Design the outer grip of a hand-turned 30 A plug; 200,000 a year. Heights run up from the plug's cord end, angles round its axis.

- **Contact body:** 46.2 mm disc entering from above, lower edge at 66. Its 7.2 mm keyway at 323° runs outward from radius 21, heights 66 to 71, and takes 3 N m. Two 6.4 mm posts end at 47.5, radius 19.2, at 82° and 283°; ST2.9 screws reach down to 38.5.
- **Cover:** underside at 49, radius 21; back it at 18°, 113° and 226° against 89 N.
- **Cord clamp:** two jaws slide along y, faces 5.2 either side of the axis, below 18.5. Guide one jaw's 7.9 mm bosses at x ±18.7 and both jaws' paired tongues at x ±9.9 to ±12.8, 9.5 high, all centred at height 10.5. Cord pull 133 N.
- **Seal:** 21.2 mm hole, 1.2 mm wall, 28 mm flange outside, with two flats at x ±11.1 to pass between the ears.

Keep within 60 mm diameter. V-0, -20 to 60 °C.

This part turns the plug, carries the cord's pull and closes round live terminals, so I mould it in V-0 nylon with walls of about 2.2 mm.

Thirty flutes, 0.7 mm deep, give the hand its hold. They widen toward the cord end, because the cavity draws off that way from a parting line under the rim's bead.

Inside the mouth, two 2 mm ribs joined by a web form a key 6.8 mm wide. It loads the keyway with 3,000 / 22.3 = 135 N.

Two bosses meet the posts at 47.5 and are tied to the wall. Their tapered pilots are 12 mm deep, so the screws form 9 mm of thread without inserts. Three thin ledges back the cover.

At the cord end the barrel runs on as two ears, 10.4 mm thick, between the jaws. Side cores form their 8.1 mm holes and the tongue channels. Ears and bosses are cored to keep the walls even. A 1 mm recess takes the seal's flange.

The part in FreeCAD (millimetres):

```python
"""Shell."""

import FreeCAD as App
import Part
from FreeCAD import Vector
from math import radians, sqrt, tan

DRAFT, CORE_DRAFT = 0.5, 0.6
SLOPE = tan(radians(DRAFT))
FACE_Z = 72.5
POLES = {"G": 9, "X": 113, "Y": 226}  # degrees round the face
SCREW_R = 19.2
SCREW_ANGLES = (82, 283)
KEY_ANGLE, KEY_W, KEY_RIB, KEY_R, KEY_TOP = 323, 6.8, 2, 21.6, -1.5
POCKET_H = 21
PLAY = 0.2
POST_H = 25
COVER_T = 2.5
ASSEMBLY_D = 2.9
SEAT_Z, BOSS_Z = FACE_Z - POCKET_H - COVER_T, FACE_Z - POST_H
BEAD_R, BARREL_R, MOUTH_R, END_R, DOME_ARC = 25.65, 25.5, 23.35, 23.5, 62
RIM_Z, BEAD_Z, DOME_Z, END_Z = 70.2, 68.7, 33, 19.5
END_ROUND = 0.8
FLUTES, FLUTE_STEP = 15, 10.6  # on each side; degrees
FLUTE_DEPTH, FLUTE_TOP, FLUTE_W = 0.7, 68.2, (1.2, 2.1)
NOTCH_X, NOTCH_Y, NOTCH_H = 14, 6, 2.2
EAR_T, EAR_Z, EAR_KNEE, EAR_TIP_R = 10.4, 2, 9, 24.2
WALL, EAR_IN, EAR_HOLE, EAR_POCKET, EAR_POCKET_X = 2.2, 11.2, 8.1, (9, 6), 17.4
BOSS_D, PILOT_DEPTH, CORE_D = 6.6, 12, 3.6
LEDGE_R, LEDGE_ANGLES = 16, (POLES["G"] + 9, POLES["X"], POLES["Y"])  # one behind each blade
CORD_HOLE = 21.2
SEAL_R = 14
SEAL_T = 1
DOME_R = BARREL_R - (FLUTE_TOP - DOME_Z) * SLOPE
FLOOR_Z = END_Z + WALL
CLAMP_Z, CLAMP_X = 10.5, 18.7
TONGUE_X = 11.35
TONGUE_T = 2.9
TONGUE_H = 4.8

ORIGIN, X_AXIS, Z_AXIS = Vector(0, 0, 0), Vector(1, 0, 0), Vector(0, 0, 1)


def turned(shape, angles):
    """Copies of a shape, turned about the shell's axis."""
    return Part.makeCompound([shape.rotated(ORIGIN, Z_AXIS, angle) for angle in angles])


def mirrored(half):
    """A closed outline from its half on +y."""
    return [*half, *((x, -y) for x, y in reversed(half))]


def closed(points):
    """A closed polygon."""
    return Part.makePolygon([*points, points[0]])


def arc(start, end, centre):
    """The short arc about a centre."""
    radius = (start - centre).Length
    middle = centre + ((start + end) * 0.5 - centre).normalize() * radius
    return Part.Arc(start, middle, end).toShape()


def downward(shape, x, z):
    """A shape turned over to face the cord end, from height z."""
    return shape.rotated(ORIGIN, X_AXIS, 180).translated(Vector(x, 0, z))


def drafted(length, width, height, draft_x, draft_y):
    """A block centred on the shell's axis that narrows upward from z = 0."""
    x, y = length / 2, width / 2
    top_x = x - height * tan(radians(draft_x))
    top_y = y - height * tan(radians(draft_y))
    block = Part.makeWedge(-x, 0, -y, -top_y, -top_x, x, height, y, top_y, top_x)
    return block.rotated(ORIGIN, X_AXIS, 90)


def rib(x, length, width, top, y=0):
    """A drafted rib that runs outward from x and stands on the floor."""
    height = top - FLOOR_Z
    grow = 2 * height * SLOPE
    block = drafted(length + grow, width + grow, height, DRAFT, DRAFT)
    return block.translated(Vector(x + length / 2, y, FLOOR_Z))


def ears():
    """The barrel's two plain lands run on between the jaws."""
    knee = Vector(0, BARREL_R - (FLUTE_TOP - EAR_KNEE) * SLOPE, EAR_KNEE)
    tip = Vector(0, EAR_TIP_R, EAR_Z)
    # the tip's arc is tangent to the barrel at the knee
    chord = tip - knee
    inward = Vector(0, -1, SLOPE).normalize()
    centre = knee + inward * (chord.dot(chord) / (2 * chord.dot(inward)))
    lines = Part.makePolygon(
        [tip, Vector(0, 0, EAR_Z), Vector(0, 0, DOME_Z), Vector(0, DOME_R, DOME_Z), knee]
    )
    profile = Part.Wire([*lines.Edges, arc(knee, tip, centre)])
    body = Part.Face(profile).revolve(ORIGIN, Z_AXIS, 360)

    gap = drafted(2 * (EAR_IN + END_Z * SLOPE), 2 * EAR_T, DOME_Z, DRAFT, DRAFT)
    land = mirrored([(DOME_Z, EAR_T / 2 + 0.15), (END_Z, EAR_T / 2), (0, EAR_T / 2)])
    lands = Part.Face(closed([Vector(-BEAD_R, y, z) for z, y in land])).extrude(Vector(2 * BEAD_R, 0, 0))

    # a channel in each ear guides the jaws' tongues
    width, height = 2 * TONGUE_X + TONGUE_T + PLAY, 2 * TONGUE_H + PLAY / 2
    grow = 2 * EAR_T * SLOPE
    sections = []
    for y, wider in ((0, 0), (-EAR_T, grow)):
        x, z = (width + wider) / 2, (height + wider) / 2
        corners = [(-x, -z), (x, -z), (x, z), (-x, z)]
        sections.append(closed([Vector(a, y, CLAMP_Z + b) for a, b in corners]))
    channel = Part.makeLoft(sections, True, True)
    return body.cut(gap).common(lands).cut(channel).cut(channel.mirror(ORIGIN, Vector(0, 1, 0)))


def flute():
    """One groove of the grip: it widens toward the cord end and runs out on the dome."""
    top, end = FLUTE_W[0] / 2, FLUTE_W[1] / 2
    length = FLUTE_TOP - FLOOR_Z
    lean = (end - top) / length
    spread = tan(radians(20))
    start = Vector(BARREL_R - FLUTE_DEPTH, 0, FLUTE_TOP)
    along = Vector(SLOPE, 0, 1).normalize()
    outward = Vector(1, 0, -SLOPE).normalize()
    inner = mirrored([(0, top), (-length, end)])
    outer = mirrored([(spread, top + spread * (1 - lean)), (-length - spread, end + spread * (1 + lean))])
    return Part.makeLoft(
        [
            closed([start + along * x + Vector(0, y, 0) for x, y in inner]),
            closed([start + outward + along * x + Vector(0, y, 0) for x, y in outer]),
        ],
        True,
        True,
    )


def pocket(height):
    """A drafted core with round corners that narrows upward from z = 0."""
    length, width = EAR_POCKET
    parts = [
        drafted(length, width - 2, height, 1, 0),
        drafted(length - 2, width, height, 0, 1),
    ]
    corner = Part.makeCone(1, 1 - height * tan(radians(1)), height, ORIGIN, Z_AXIS, 90)
    x, y = length / 2 - 1, width / 2 - 1
    for angle, cx, cy in ((0, x, y), (90, -x, y), (180, -x, -y), (270, x, -y)):
        parts.append(corner.rotated(ORIGIN, Z_AXIS, angle).translated(Vector(cx, cy, 0)))
    return parts[0].multiFuse(parts[1:]).removeSplitter()


room_r = MOUTH_R - (RIM_Z - DOME_Z) * tan(radians(CORE_DRAFT))
step_z, key_z = FLOOR_Z + NOTCH_H, FACE_Z + KEY_TOP - 0.4

# the dome's arc, rounded into the flat end
dome_top, dome_end = Vector(DOME_R, 0, DOME_Z), Vector(END_R, 0, END_Z)
chord = dome_end - dome_top
inward = Vector(chord.z, 0, -chord.x).normalize()
dome_centre = (dome_top + dome_end) * 0.5 + inward * sqrt(DOME_ARC**2 - (chord.Length / 2) ** 2)
round_z = END_Z + END_ROUND
round_x = dome_centre.x + sqrt((DOME_ARC - END_ROUND) ** 2 - (round_z - dome_centre.z) ** 2)
round_centre = Vector(round_x, 0, round_z)
round_top = dome_centre + (round_centre - dome_centre).normalize() * DOME_ARC
round_end = Vector(round_x, 0, END_Z)

outline = Part.makePolygon(
    [
        round_end,
        Vector(0, 0, END_Z),
        Vector(0, 0, RIM_Z),
        Vector(BEAD_R, 0, RIM_Z),
        Vector(BEAD_R, 0, BEAD_Z),
        Vector(BARREL_R, 0, FLUTE_TOP),
        dome_top,
    ]
)
profile = Part.Wire(
    [*outline.Edges, arc(dome_top, round_top, dome_centre), arc(round_top, round_end, round_centre)]
)
shell = Part.Face(profile).revolve(ORIGIN, Z_AXIS, 360)

# notches over the ends of the jaws
notch = drafted(30, 30, NOTCH_H, 45, 45)
notches = Part.makeCompound(
    [
        notch.translated(Vector(x * (NOTCH_X + 15), y * (NOTCH_Y + 15), END_Z))
        for x in (-1, 1)
        for y in (-1, 1)
    ]
)
shell = shell.cut(notches).fuse(ears())

# room for the wires; the seam of its wall lies under the key
room_points = [(0, step_z), (END_R - 1.3, step_z), (room_r, DOME_Z), (MOUTH_R, RIM_Z), (0, RIM_Z)]
room = Part.Face(closed([Vector(x, 0, z) for x, z in room_points])).revolve(ORIGIN, Z_AXIS, 360)
shell = shell.cut(room.rotated(ORIGIN, Z_AXIS, KEY_ANGLE))
shell = shell.makeFillet(1, [edge for edge in shell.Edges if edge.BoundBox.ZMin > RIM_Z - 0.1])

flute_angles = [side + (k - FLUTES // 2) * FLUTE_STEP for side in (90, 270) for k in range(FLUTES)]
shell = shell.cut(turned(flute(), flute_angles))

# the floor drops between the notches
drop_r = END_R - 1.6
drop = Part.makeCone(
    drop_r, drop_r - NOTCH_H * tan(radians(15)), NOTCH_H, Vector(0, 0, step_z), Vector(0, 0, -1)
).common(downward(drafted(2 * NOTCH_X, 2 * END_R, NOTCH_H, 15, 15), 0, step_z))
shell = shell.cut(drop)

# the ears are cored from both ends
pocket_gap = EAR_HOLE / 2 + WALL
upper_pocket = pocket(step_z - CLAMP_Z - pocket_gap)
lower_pocket = pocket(CLAMP_Z - pocket_gap - EAR_Z)
for x in (-EAR_POCKET_X, EAR_POCKET_X):
    shell = shell.cut(downward(upper_pocket, x, step_z))
    shell = shell.cut(lower_pocket.translated(Vector(x, 0, EAR_Z)))

# the key: two ribs and a web; screw bosses and ledges for the cover
boss_h = BOSS_Z - FLOOR_Z
boss = Part.makeCone(
    BOSS_D / 2 + boss_h * SLOPE, BOSS_D / 2, boss_h, Vector(SCREW_R, 0, FLOOR_Z)
).fuse(rib(SCREW_R, MOUTH_R - SCREW_R + 0.5, 3, BOSS_Z))
ledge = rib(LEDGE_R, MOUTH_R - LEDGE_R + 0.5, 1.2, SEAT_Z)
rib_y = (KEY_W - KEY_RIB) / 2
key = (
    rib(KEY_R, MOUTH_R - KEY_R + 0.2, KEY_RIB, key_z, rib_y)
    .fuse(rib(KEY_R, MOUTH_R - KEY_R + 0.2, KEY_RIB, key_z, -rib_y))
    .fuse(rib(KEY_R + 0.6, MOUTH_R - KEY_R - 0.5, KEY_W - KEY_RIB, key_z))
)
fittings = (
    turned(boss, SCREW_ANGLES)
    .fuse(turned(ledge, LEDGE_ANGLES))
    .fuse(turned(key, [KEY_ANGLE]))
    .common(Part.makeCone(END_R, MOUTH_R + 1, key_z - FLOOR_Z, Vector(0, 0, FLOOR_Z)))
)
shell = shell.fuse(fittings)

pilot = Part.makeCone(
    0.37 * ASSEMBLY_D, 0.41 * ASSEMBLY_D, PILOT_DEPTH, Vector(SCREW_R, 0, BOSS_Z - PILOT_DEPTH)
)
# bosses cored from the cord end
core = Part.makeCone(
    CORE_D / 2 + 0.2, CORE_D / 2, BOSS_Z - PILOT_DEPTH - 1.5 - END_Z, Vector(SCREW_R, 0, END_Z)
)
shell = shell.cut(turned(pilot, SCREW_ANGLES)).cut(turned(core, SCREW_ANGLES))

# cord hole, with a recess for the seal's flange
recess = Part.makeCylinder(SEAL_R + PLAY, SEAL_T, Vector(0, 0, END_Z)).common(
    Part.makeBox(2 * EAR_IN, 2 * END_R, SEAL_T, Vector(-EAR_IN, -END_R, END_Z))
)
cord_hole = Part.makeCylinder(CORD_HOLE / 2, WALL, Vector(0, 0, END_Z))
shell = shell.cut(recess).cut(cord_hole)

for x in (-CLAMP_X, CLAMP_X):
    for side in (-1, 1):
        ear_hole = Part.makeCone(
            EAR_HOLE / 2, EAR_HOLE / 2 + 0.05, EAR_T / 2, Vector(x, 0, CLAMP_Z), Vector(0, side, 0)
        )
        shell = shell.cut(ear_hole)

result = shell.removeSplitter()
Part.show(result)
```
